This hub carries 128 N·m either way between a keyed shaft and an elastomer spider; an identical hub meshes from the other side. We need 30,000 a year, cheaply.

Measured from the shaft axis:
- Shaft 25.4 mm diameter; bore tolerance +0.025/0.
- Key 6.35 mm square, its top at 15.47 mm; ASME B17.1.
- A 5/16-18 UNC set screw, 12.7 mm long, presses radially on the key at 15 N·m. Before fitting it must sit below the hub's surface with its point clear of the keyway.
- Spider: six parallel-sided legs 11 mm thick, 64 mm across, web up to 35 mm across. Hub faces stand 19 mm apart.

Allow 1 degree of misalignment without metal contact. Keep within 72 mm diameter, 50 mm length and 0.7 kg. Speed reaches 3,600 rpm, indoors and dry. Keep a factor of 2 on yield at the key.

Three jaws have to fit parallel legs closely, and milling them 30,000 times a year is dear. I press and sinter copper-carbon steel, which forms them without draft.

The flanks leave an 11.1 mm parallel gap. The noses stand at 18 mm, clear of the web, and the 17.3 mm height leaves 1.7 mm to the other hub, of which 1 degree uses 0.56 mm. An outside of 64.3 mm covers the spider.

The key pushes with 128,000 / 13.9 = 9,200 N. A 27 mm body gives it about 69 mm², so 133 MPa against a yield of about 340 MPa.

Bore and keyway are cut after sintering for their fits. The keyway lies between two jaws, away from their roots, with its roof 15.7 mm from the axis. The tapped hole enters above it at mid-length. Its 16.45 mm depth hides the whole screw before fitting.

Pressed chamfers end in 0.15 mm flats, which spare the punches a feather edge.

The part in FreeCAD (millimetres):

```python
"""Hub. The finished hub, with keyway and screw hole toward +x."""

import FreeCAD as App
import Part
from FreeCAD import Vector
from math import cos, radians, sin, sqrt

INCH = 25.4
OUTSIDE_D = 64.3
BODY_LENGTH = 27
RECESS_D = 31  # shallow pressed ring round the bore
RECESS_DEPTH = 0.3
RECESS_REACH = 17.5  # from the axis; the recess runs on past the keyway's roof
RIM_CHAMFER = 0.7  # pressed at 45 degrees
EDGE_LAND = 0.15  # a flat ends each pressed chamfer, so that no punch has a feather edge
JAWS = 3
JAW_HEIGHT = 17.3
NOSE_FROM_AXIS = 18
LEG_WIDTH = 11.1  # parallel gap for a spider leg between the jaws of two hubs
NOSE_FILLET = 1.5
CORNER_FILLET = 3.5
CORNER_RUN_OUT = 0.7  # the corners meet the rim at 35 degrees, for a plain round die
ROOT_FILLET = 0.5
TIP_CHAMFER = 0.3
BORE_D = 1 * INCH
BORE_CHAMFER = 1
BACK_CHAMFER = 0.5
KEY_WIDTH = INCH / 4
OVER_KEYWAY = 28.4  # from the keyway's roof to the far wall of the bore, 28.30 to 28.55
SCREW_D = 5 / 16 * INCH
COUNTERSINK_D = 8.5
OUTSIDE_R = OUTSIDE_D / 2
BORE_R = BORE_D / 2
HUB_LENGTH = BODY_LENGTH + JAW_HEIGHT
RECESS_Z = BODY_LENGTH - RECESS_DEPTH
FLANK_ANGLE = 90 / JAWS
KEYWAY_ROOF = OVER_KEYWAY - BORE_R
SCREW_Z = BODY_LENGTH / 2


def arc_points(centre, radius, start, end):
    """Start, middle and end of an arc between two unit directions from its centre."""
    middle = (start + end).normalize()
    return [centre + d * radius for d in (start, middle, end)]


def jaw_outline(z, inset=0):
    """The jaw toward -x in plan: a blunt wedge, before its back is trimmed to the body's outside."""
    a = radians(FLANK_ANGLE)
    along = Vector(-cos(a), sin(a), 0)  # the flank on the +y side, away from the axis
    out = Vector(sin(a), cos(a), 0)  # square to that flank
    back_r = OUTSIDE_R + CORNER_RUN_OUT

    # Centres of the nose and corner fillets
    x = -NOSE_FROM_AXIS - NOSE_FILLET
    nose = Vector(x, (-LEG_WIDTH / 2 - NOSE_FILLET - x * sin(a)) / cos(a), 0)
    depth = LEG_WIDTH / 2 + CORNER_FILLET
    corner = along * sqrt((back_r - CORNER_FILLET) ** 2 - depth**2) - out * depth

    n = arc_points(nose, NOSE_FILLET - inset, Vector(1, 0, 0), out)
    c = arc_points(corner, CORNER_FILLET - inset, out, Vector(corner).normalize())
    n2 = [Vector(p.x, -p.y, 0) for p in n]
    c2 = [Vector(p.x, -p.y, 0) for p in c]
    curves = [
        Part.Arc(n[0], n[1], n[2]),
        Part.LineSegment(n[2], c[0]),
        Part.Arc(c[0], c[1], c[2]),
        Part.Arc(c[2], Vector(inset - back_r, 0, 0), c2[2]),
        Part.Arc(c2[2], c2[1], c2[0]),
        Part.LineSegment(c2[0], n2[2]),
        Part.Arc(n2[2], n2[1], n2[0]),
        Part.LineSegment(n2[0], n[0]),
    ]
    return Part.Wire([curve.toShape() for curve in curves]).translated(Vector(0, 0, z))


def all_jaws(jaw):
    """Copies of one jaw's shape, evenly round the axis."""
    return [jaw.rotated(Vector(0, 0, 0), Vector(0, 0, 1), i * 360 / JAWS) for i in range(JAWS)]


def hub_blank(bore_d):
    """The pressed shape: back face on z = 0, jaws toward +z."""
    land_r = OUTSIDE_R - EDGE_LAND
    tip_z = HUB_LENGTH - TIP_CHAMFER

    # Body, with a chamfer and its flat on each rim
    back_rim = Part.makeCone(land_r - RIM_CHAMFER, land_r, RIM_CHAMFER)
    middle = Part.makeCylinder(
        OUTSIDE_R + CORNER_FILLET, BODY_LENGTH - 2 * RIM_CHAMFER, Vector(0, 0, RIM_CHAMFER)
    )
    front_rim = Part.makeCone(
        land_r, land_r - RIM_CHAMFER, RIM_CHAMFER, Vector(0, 0, BODY_LENGTH - RIM_CHAMFER)
    )
    body = middle.multiFuse([back_rim, front_rim]).removeSplitter()

    # Jaws; their corners and root fillets run out through the outside diameter
    jaw = Part.Face(jaw_outline(tip_z)).extrude(Vector(0, 0, -JAW_HEIGHT - RIM_CHAMFER))
    jaws = all_jaws(jaw)
    blank = body.multiFuse(jaws).removeSplitter()
    jaw_shapes = Part.makeCompound(jaws)
    roots = []
    for e in blank.Edges:
        if e.CenterOfMass.z < BODY_LENGTH + ROOT_FILLET:
            halfway = e.valueAt((e.FirstParameter + e.LastParameter) / 2)
            if jaw_shapes.distToShape(Part.Vertex(halfway))[0] < 1e-4:
                roots.append(e)
    blank = blank.makeFillet(ROOT_FILLET, roots)
    blank = blank.common(Part.makeCylinder(OUTSIDE_R, HUB_LENGTH)).removeSplitter()

    # Jaw tips
    tip = Part.makeLoft(
        [jaw_outline(tip_z, EDGE_LAND), jaw_outline(HUB_LENGTH, EDGE_LAND + TIP_CHAMFER)],
        True,
        True,
    )
    tip = tip.common(
        Part.makeCone(land_r, land_r - TIP_CHAMFER, TIP_CHAMFER, Vector(0, 0, tip_z))
    )
    blank = blank.multiFuse(all_jaws(tip)).removeSplitter()

    # Recess and bore
    ring = Part.makeCone(
        RECESS_D / 2 - RECESS_DEPTH, RECESS_D / 2, RECESS_DEPTH, Vector(0, 0, RECESS_Z)
    )
    sections = []
    for z, inset in ((RECESS_Z, RECESS_DEPTH), (BODY_LENGTH, 0)):
        x0, x1, y = inset, RECESS_REACH - inset, KEY_WIDTH / 2 - inset
        sections.append(
            Part.makePolygon(
                [
                    Vector(x0, -y, z),
                    Vector(x1, -y, z),
                    Vector(x1, y, z),
                    Vector(x0, y, z),
                    Vector(x0, -y, z),
                ]
            )
        )
    slot = Part.makeLoft(sections, True, True)
    blank = blank.cut(ring.fuse(slot))
    return blank.cut(Part.makeCylinder(bore_d / 2, HUB_LENGTH)).removeSplitter()


hub = hub_blank(BORE_D)
hub = hub.cut(
    Part.makeCone(
        BORE_R, BORE_R + BORE_CHAMFER, BORE_CHAMFER, Vector(0, 0, RECESS_Z - BORE_CHAMFER)
    )
)
hub = hub.cut(Part.makeCone(BORE_R + BACK_CHAMFER, BORE_R, BACK_CHAMFER))

# Keyway
hub = hub.cut(Part.makeBox(KEYWAY_ROOF, KEY_WIDTH, BODY_LENGTH, Vector(0, -KEY_WIDTH / 2, 0)))

# Tapped hole 5/16-18 UNC-2B, through the keyway's roof
countersink = Part.makeCone(
    0,
    COUNTERSINK_D,
    COUNTERSINK_D,  # 90 degrees, and on out past the rim
    Vector(OUTSIDE_R - COUNTERSINK_D / 2, 0, SCREW_Z),
    Vector(1, 0, 0),
)
hub = hub.cut(countersink)
hub = hub.cut(
    Part.makeCylinder(SCREW_D / 2, OUTSIDE_D, Vector(0, 0, SCREW_Z), Vector(1, 0, 0))
)

result = hub.removeSplitter()
Part.show(result)
```
